- Fixed stub axle for one small wheel that presses a rubber track on to the glass.
- Datum: the outer face of the rocking arm that holds it. The arm is 20 mm thick with a 10 mm reamed bore.
- Two 608 bearings, 8 mm bore and 7 mm wide, sit from 8 to 15 mm and from 63 to 70 mm outside the datum, with a loose spacer between them.
- Their inner rings are 12.5 mm across at the face. The wheel's flange has a 14 mm hole round the axle.
- An M5 screw and washer on the outer end must clamp the inner rings.
- Worst load: 220 N across the axle, 39 mm outside the datum, when one wheel carries half the robot on a step.
- Splashed with dirty water.
- Yearly need: 1600.

A bearing bore of 8 mm sets the thinnest section, so I check that first. At the step where the 8 mm journal begins, the load has a 31 mm lever: 220 x 31 = 6.8 N m, or about 136 MPa. 303 stainless yields at about 240 MPa, and needs no coating in the wet.

The axle is turned from bar. A spigot, 10.03 mm in diameter and 19.5 mm long, presses into the arm. An 8 mm long collar then sets the first bearing's place. It is 12 mm in diameter: it passes the flange's hole with 1 mm all round, and touches only the inner ring.

The journal is 7.98 mm, so the bearings slide on by hand. It ends 0.3 mm short of the outer bearing's face, so the screw clamps the rings and not the axle's end. The M5 thread is 14 mm deep.

The model, in CadQuery:

```python
"""Road axle."""

import math
import cadquery as cq

tan = lambda a: math.tan(math.radians(a))
PITCH = {3: 0.5, 4: 0.7, 5: 0.8, 6: 1, 10: 1.5}  # ISO metric coarse
LEAD = 0.5  # lead-in chamfer
AXLE_PRESS = 0.03
SLIP = 0.02
B608 = (8, 22, 7)
END_THREAD = 14  # M5 in a shaft's end
BUSH_FLANGE = 1
TUB_Y = 200
TRACK_Y = 264
DRUM_L = 62
DRUM_IN, DRUM_OUT = TRACK_Y - DRUM_L / 2, TRACK_Y + DRUM_L / 2
AXLE_SHORT = 0.3  # so that the end screw clamps what is on the axle
BOGIE_T = 20
BOGIE_COLLAR = (24, 4)
BOGIE_IN = TUB_Y + BOGIE_COLLAR[1] + BUSH_FLANGE
ROAD_SPIGOT = 10
ROAD_COLLAR = 12


def half_section(points):
    """The half section of a turned piece, from (radius, z) points; a third number chamfers that corner."""
    return cq.Workplane("XZ").polyline(chamfered(points)).close()


def chamfered(points):
    result = []
    for before, (r, z, *size), after in zip(points[-1:] + points[:-1], points, points[1:] + points[:1]):
        for other in (before, after) if size else ():
            length = math.dist((r, z), other[:2])
            result.append((r + (other[0] - r) * size[0] / length, z + (other[1] - z) * size[0] / length))
        result += [] if size else [(r, z)]
    return result


def drill_depth(d, depth, pitch=None):
    """How deep the core hole under a blind thread goes."""
    return depth + math.ceil(3 * (pitch or PITCH[d]))


def tapped_hole(d, depth):
    """A blind tapped hole down from z = 0, with its core hole and the drill's point."""
    core, bottom = (d - PITCH[d]) / 2, drill_depth(d, depth)
    section = half_section([(0, 0), (d / 2, 0), (d / 2, -depth), (core, -depth), (core, -bottom), (0, -bottom - core / tan(59))])
    return section.revolve(360, (0, 0, 0), (0, 1, 0))


def axle_section(spigot, seat, collar, face, journal):
    """A stub axle whose collar stands on z = 0, at the robot's y = face."""
    start, end = DRUM_IN - face, DRUM_OUT - AXLE_SHORT - face
    return [(0, LEAD - seat), ((spigot + AXLE_PRESS) / 2, LEAD - seat, LEAD), ((spigot + AXLE_PRESS) / 2, 0), (collar / 2, 0), (collar / 2, start), ((journal - SLIP) / 2, start), ((journal - SLIP) / 2, end, 0.3), (0, end)]


ROAD_AXLE = axle_section(ROAD_SPIGOT, BOGIE_T, ROAD_COLLAR, BOGIE_IN + BOGIE_T, B608[0])
section = ROAD_AXLE

result = (
    half_section(section)
    .revolve(360, (0, 0, 0), (0, 1, 0))
    .cut(tapped_hole(5, END_THREAD).translate((0, 0, section[-1][1])))
)
```
